Datum: the machine's front plane, and the floor.
- Covers the front and top of a hollow pillar beside a loading door. Upright side sheets, 548 mm apart, will be cut to its profile and joined to it: the outer side in two pieces, parted at 960 high, and the door's side in one, from 962 high upward.
- The top lies 2,460 mm high and runs back to 900 mm behind the front plane.
- A water basin's wall stands 2 mm behind the front plane, with M6 threads 850 high, ±170 from the pillar's middle.
- A shelf hangs in front. Its M6 screws pass through at 940 high, 236 left and 224 right of the middle.
- Operators stand close and need toe room. Drips must fall into a floor tray whose 55 mm rim stands 20 mm behind the front plane.
- 20 a year.

People see this face and wipe it down, so I want no seam across it. One sheet of 2 mm DC01, laser-cut and folded three times, makes top, upper slope, front and toe. It unfolds to about 3,110 × 548 mm and weighs about 27 kg, which two people can handle at the press brake. Powder coating follows once the side sheets are welded on.

The front stands upright from 475 to 2,020 mm, flat against the basin's wall. Below that it slopes back by 175 mm down to 100 mm above the floor. This gives toe room, and drips leave the lower edge 155 mm inside the tray's rim. Above 2,020 the sheet slopes back to the top.

Basin and shelf screws pass through plain 6.6 mm holes, so their threads stay in the parts behind. The face has only these four: a hole without a screw would let water into the pillar when the face is wiped.

CAD program (CadQuery, mm):

```python
"""Left pillar front. y runs back, and the machine's front plane is y = -270; z runs up from the floor."""

import cadquery as cq

SKIN = 2
CELL_X0 = 2950
CELL_W = 2400
CELL_FRONT = -270
CELL_TOP = 2460
CELL_X = CELL_X0 + CELL_W / 2
CELL_NOSE = [(-10, CELL_TOP), (CELL_FRONT, 2020), (CELL_FRONT, 475), (-95, 100)]  # y, z down the front
PILLAR_W = 550
SEAM_Y = 630
SHELF_X = 3220
SHELF_W = 520


def inner_face(line, t):
    """The other face of a bent sheet: line is one of its faces, the metal lies to the left of it."""
    far = []
    ways = [(cq.Vector(*b) - cq.Vector(*a)).normalized() for a, b in zip(line, line[1:])]
    for point, a, b in zip(line, ways[:1] + ways, ways + ways[-1:]):
        scale = t / (1 + a.dot(b))
        far.append((point[0] - (a.y + b.y) * scale, point[1] + (a.x + b.x) * scale))
    return far


def bend(body, corners, r):
    """Round the long edges that run through the corners (y, z)."""
    middle = CELL_X0 + SKIN + (PILLAR_W - SKIN) / 2
    edges = [body.edges(cq.selectors.NearestToPointSelector((middle, y, z))).val() for y, z in corners]
    return body.newObject(edges).fillet(r)


PILLAR_U = CELL_W / 2 - PILLAR_W
PILLAR_BOLTS = [(CELL_X - (PILLAR_U + PILLAR_W / 2 - 1) + u, 850) for u in (-170, 170)]  # x, z
SHELF_SCREWS = [(SHELF_X + s * (SHELF_W / 2 - 30), 940) for s in (-1, 1)]

# the bent sheet
outer = [(SEAM_Y, CELL_TOP), *CELL_NOSE]
inner = inner_face(outer, SKIN)
front = (
    cq.Workplane("YZ", origin=(CELL_X0 + SKIN, 0, 0))
    .polyline(outer + inner[::-1])
    .close()
    .extrude(PILLAR_W - SKIN)
)
front = bend(front, outer[1:-1], 2 * SKIN)
front = bend(front, inner[1:-1], SKIN)

# the holes in the upright face
holes = (
    cq.Workplane("XZ", origin=(0, CELL_FRONT, 0))
    .pushPoints(PILLAR_BOLTS + SHELF_SCREWS)
    .circle(6.6 / 2)
    .extrude(-SKIN)
)

result = front.cut(holes)
```
